This rail runs along the top of a vehicle's frame and holds down the plate on which a robot arm stands. Positions are measured along the rail from its rear end.

- Two steel uprights, 40 mm square, carry it from below, at 0 to 40 mm and at 692 to 732 mm. It ends flush with them.
- A flat bearer and the arm's plate, both 20 mm thick, lie on top. They have M8 through threads over the rail's centre line: the bearer at 66 mm, the plate at 561 and 666 mm. A deck covers them, so there is no access from above.
- When the arm stops hard at full reach, the plate lifts with 1.3 kN at 561 mm and 0.5 kN at 666 mm.
- Needed: 200 a year, for indoor use.

The lifting plate bends the rail between its uprights. With 692 mm between their centres, the two forces make about 170 N m at 561 mm. A 40 x 40 x 3 mm tube, less the holes there, has a section modulus near 3,300 mm³, so the stress is about 52 MPa. S235 has ample reserve, and the tube matches the uprights for welding.

Since the deck closes the top, the M8 screws go up from below. Each station has a 9 mm hole in the upper wall and a 15 mm hole in the lower one, through which the 13 mm head passes. The head pulls on the upper wall only and doesn't squeeze the tube. The last access hole ends 18 mm short of the front upright, so a key still gets in.

The rail is sawn to 732 mm and drilled in a jig, then powder coated after welding.

The part in FreeCAD (millimetres):

```python
"""Side rail."""

import FreeCAD as App
import Part
from FreeCAD import Vector

FRAME_X = 346
TUBE = 40
TUBE_WALL = 3
BEARER_X, PLATE_SCREWS = -300, (195, 300)
HEAD = {3: 5.5, 4: 7, 5: 8.5, 6: 10, 8: 13, 10: 16}


def rounded_bar(width, radius, length):
    """A square bar along z from 0, centred on the axis, with its long edges rounded."""
    bar = Part.makeBox(width, width, length, Vector(-width / 2, -width / 2, 0))
    return bar.makeFillet(radius, [e for e in bar.Edges if e.BoundBox.ZLength > length / 2])


def square_tube(length, stations, size):
    """Along z from 0. At each of the stations a screw bears on the +x wall; its head goes in through the other."""
    tube = rounded_bar(TUBE, 2 * TUBE_WALL, length)
    tube = tube.cut(rounded_bar(TUBE - 2 * TUBE_WALL, TUBE_WALL, length))
    for side, diameter in ((1, size + 1), (-1, HEAD[size] + 2)):
        for z in stations:
            tube = tube.cut(Part.makeCylinder(diameter / 2, TUBE_WALL, Vector(side * TUBE / 2, 0, z), Vector(-side, 0, 0)))
    return tube


def make_side_rail():
    return square_tube(2 * FRAME_X + TUBE, [FRAME_X + TUBE / 2 + x for x in (BEARER_X, *PLATE_SCREWS)], 8)


result = make_side_rail()
Part.show(result)
```
